- End stop for the turning axis of a large robot arm; a lug on the turning part strikes it from either side.
- Datum: centre of its pivot, a shoulder screw of 16 mm held at both ends.
- It hangs in an iron slot 22 mm wide, whose walls end 78 mm above the pivot and let it tip 9°.
- The lug passes from 243 mm above the pivot upward. The middle plane between both blows lies 65 mm to one side of the pivot.
- Each blow must be met 23 mm from that plane, on the lug's own side.
- Force 26 kN at 270 mm height, from the drive's peak torque. A full-speed crash may bend the part, but it must be quick to replace.
- Outdoors-like wet and slurry. Yearly need: 30.

All the work is in one plane, so a profile cut by laser from 20 mm S235 plate is enough, painted and with 1 mm of play each side in the slot.

The profile leans from the pivot over to the middle plane. Its head is 84 mm wide over its rounded corners, but tipping moves it: in one rest its right face is 22.3 mm from the plane, in the other its left face is 21.5 mm from it. That meets the blows 0.7 and 1.5 mm later than the 23 mm asked, so before the part is cut, the head must grow by 0.7 mm on the right and 1.5 mm on the left.

Below the head, the shank keeps its full width up to where the slot wall ends. There 26 kN on a lever of 192 mm makes 5 kNm, and 20 × 78 mm of steel sees about 250 MPa. That is a little over yield. The edge may take a small set, but a rectangular section carries half as much again before it folds. I accept this for a stop that is changed after a crash. The pivot hole is 16.3 mm, so one screw frees the part.

The part in OpenSCAD (millimetres):

```openscad
/*
Stop pin, drawn in the rest where its right face meets the lug.

The origin is not the pivot: it lies on the middle plane between both blows, 75 below the pivot and 65 to its left.
x points right, y up and z through the plate.
*/

$fn = 180;

STOP_PIVOT = [65, 75];
STOP_T = 20;
// corners as [x, y, radius]
STOP_PIN = [
    [30, 48, 12], [112, 48, 12], [20, 300, 40], [23, 358, 10],
    [-65, 332, 10], [-58, 312, 10], [-30, 287, 30], [-8, 150, 60]
];
STOP_SCREW = 16;
SCREW_PLAY = 0.3;
eps = 0.1;

function unit(v) = v / norm(v);
function xy(p) = [p[0], p[1]];

// The arc that rounds a corner, as points from one tangent point to the other.
function corner_arc(before, corner, after) =
    let (
        here = xy(corner),
        r = corner[2],
        back = unit(xy(before) - here),
        on = unit(xy(after) - here),
        half = acos(back * on) / 2,
        centre = here + unit(back + on) * r / sin(half),
        first = here + back * r / tan(half) - centre,
        start = atan2(first[1], first[0]),
        sweep = (180 - 2 * half) * sign(cross(on, back)),
        steps = ceil(abs(sweep) * $fn / 360)
    )
    [for (i = [0 : steps])
        let (a = start + sweep * i / steps)
        centre + r * [cos(a), sin(a)]];

// A closed outline with each corner rounded to its own radius.
module outline(corners) {
    n = len(corners);
    polygon([
        for (i = [0 : n - 1])
            each corner_arc(corners[(i + n - 1) % n], corners[i], corners[(i + 1) % n])
    ]);
}

difference() {
    linear_extrude(height = STOP_T)
        outline(STOP_PIN);
    translate([STOP_PIVOT[0], STOP_PIVOT[1], -eps])
        cylinder(d = STOP_SCREW + SCREW_PLAY, h = STOP_T + 2 * eps);
}
```
